Front frame of a laboratory oven's temperature controller, 2,000 a year. Mains-voltage boards hang behind it, in room air.

Datum: the cabinet's face and the centre of a 92 × 92 cut-out in 1 mm sheet; z towards the user.
- Outline at most 96 × 96, the usual size for such controllers.
- The display board's front lies at z = −5. It and all behind it hang on M3 threads at (±39, ±19). A case behind pulls the frame against the sheet through them.
- The display's body, 66 × 46, reaches z = 2.3. Its face, 59.6 × 39.6, reaches 4.7. Centre: y = 11.5.
- Four rubber keys, 12 × 10.5, at x = −30, 0, 15, 30 and y = −31, reach 5.5. Their mat, 78 × 15.5 × 1.5, lies on the board and must stay down.
- A printed film, 88 × 88 × 0.3, covers the front.

With mains behind it, the frame needs a flame-retardant plastic. I mould it in ABS V0, which forms windows, posts and ribs at once.

It is 96 × 96 and 5 high, and so covers the cut-out's edge by 2 all round. The front is 2.5 thick, which just clears the display's body. A recess of 88.4, 0.3 deep, takes the film flush. Key windows have 0.3 play a side.

Four posts, 7 across, reach down to the board at z = −5. Brass inserts in them give the M3 threads, since plastic threads would suffer from the case's pull. Any sink marks over the posts lie under the film.

Eight thin ribs, 1.2 wide, centre the frame in the cut-out. They stand 91.8 apart and end flush with the sheet's back. Two longer ribs reach z = −3.5 and hold the key mat on the board.

Outer walls have 2° draft, posts and ribs less, so it leaves a plain two-part mould.

CAD program (CadQuery, mm):

```python
"""Controller bezel. Seats on the cabinet at z = 0; eight ribs centre it in the cut-out, four posts carry the boards."""

import cadquery as cq

SHEET = 1
RIB_R = 0.5
FINE_R = 0.2
LAND = 0.5
FILM = 0.3
BEZEL = 96
BEZEL_H = 5
FACIA = 88
CONTROLLER_CUT = 92  # 1/4 DIN cut-out, IEC 61554
BEZEL_RIB, BEZEL_RIB_L, BEZEL_RIB_SPAN, BEZEL_POST, INSERT_D = 1.2, 3, 64, 7, 4
LCD_W, LCD_H, LCD_UP = 60, 40, 11.5
KEY_W, KEY_H, KEY_Y = 12, 10.5, -31
KEYS = [(x, KEY_Y) for x in (-30, 0, 15, 30)]
KEY_MAT = (78, 15.5, 1.5)
BOARD_Z = -5
BOARD_POSTS = [(x, y) for x in (-39, 39) for y in (-19, 19)]


def level(body, z):
    """Those of the body's edges that lie flat at this height."""
    return body.edges(
        cq.selectors.BoxSelector((-BEZEL, -BEZEL, z - 0.01), (BEZEL, BEZEL, z + 0.01), boundingbox=True)
    )


def rounded_square(size, radius):
    return cq.Sketch().rect(size, size).vertices().fillet(radius)


def at_posts(shape):
    return cq.Workplane("XY", origin=(0, 0, BOARD_Z)).pushPoints(BOARD_POSTS).eachpoint(
        lambda loc: shape.moved(loc), True
    )


def controller_windows():
    lcd = cq.Workplane("XY").center(0, LCD_UP).rect(LCD_W, LCD_H).extrude(BEZEL_H).edges("|Z").fillet(1.5)
    keys = (
        cq.Workplane("XY")
        .pushPoints(KEYS)
        .rect(KEY_W + 0.6, KEY_H + 0.6)
        .extrude(BEZEL_H)
        .edges("|Z")
        .fillet(2.3)
    )
    return lcd.union(keys)


under, inside = BEZEL_H / 2, CONTROLLER_CUT - 0.6
outline = rounded_square(BEZEL, 2.5)
bezel = (
    cq.Workplane("XY", origin=(0, 0, LAND))
    .placeSketch(outline)
    .extrude(BEZEL_H - LAND, taper=2)
    .union(cq.Workplane("XY").placeSketch(outline).extrude(LAND))
    .faces(">Z")
    .edges()
    .chamfer(1.2)
)
bezel = bezel.cut(cq.Workplane("XY").placeSketch(rounded_square(inside, 1)).extrude(under, taper=2))

# ribs that hold the keypad's mat on the board
mat_ribs = (
    cq.Workplane("XY", origin=(0, KEY_Y, under))
    .rarray(1, KEY_H + 4, 1, 2)
    .slot2D(KEY_MAT[0] - 10, BEZEL_RIB + 0.2)
    .extrude(BOARD_Z + KEY_MAT[2] - under, taper=1)
)
post = cq.Solid.makeCone(BEZEL_POST / 2, BEZEL_POST / 2 + 0.1, under - BOARD_Z)
bezel = bezel.union(mat_ribs).union(at_posts(post))
bezel = level(bezel, under).fillet(RIB_R)

bore = (
    cq.Workplane(obj=cq.Solid.makeCone(INSERT_D / 2 + 0.01, INSERT_D / 2 - 0.07, under - BOARD_Z + 0.5))
    .faces(">Z")
    .edges()
    .fillet(RIB_R)
)
bezel = bezel.cut(at_posts(bore.val()))

ribs = (
    cq.Workplane("XY", origin=(0, 0, under))
    .rarray(CONTROLLER_CUT - 0.2 - BEZEL_RIB_L, BEZEL_RIB_SPAN, 2, 2)
    .rect(BEZEL_RIB_L, BEZEL_RIB)
    .extrude(-under - SHEET, taper=1)
)
bezel = bezel.union(ribs).union(ribs.rotate((0, 0, 0), (0, 0, 1), 90))

film = (
    cq.Workplane("XY", origin=(0, 0, BEZEL_H))
    .rect(FACIA + 0.4, FACIA + 0.4)
    .extrude(-FILM)
    .edges("|Z")
    .fillet(1.2)
)
bezel = bezel.cut(film)
bezel = level(bezel, BEZEL_H - FILM).fillet(FINE_R)
bezel = bezel.cut(controller_windows())

result = bezel
```
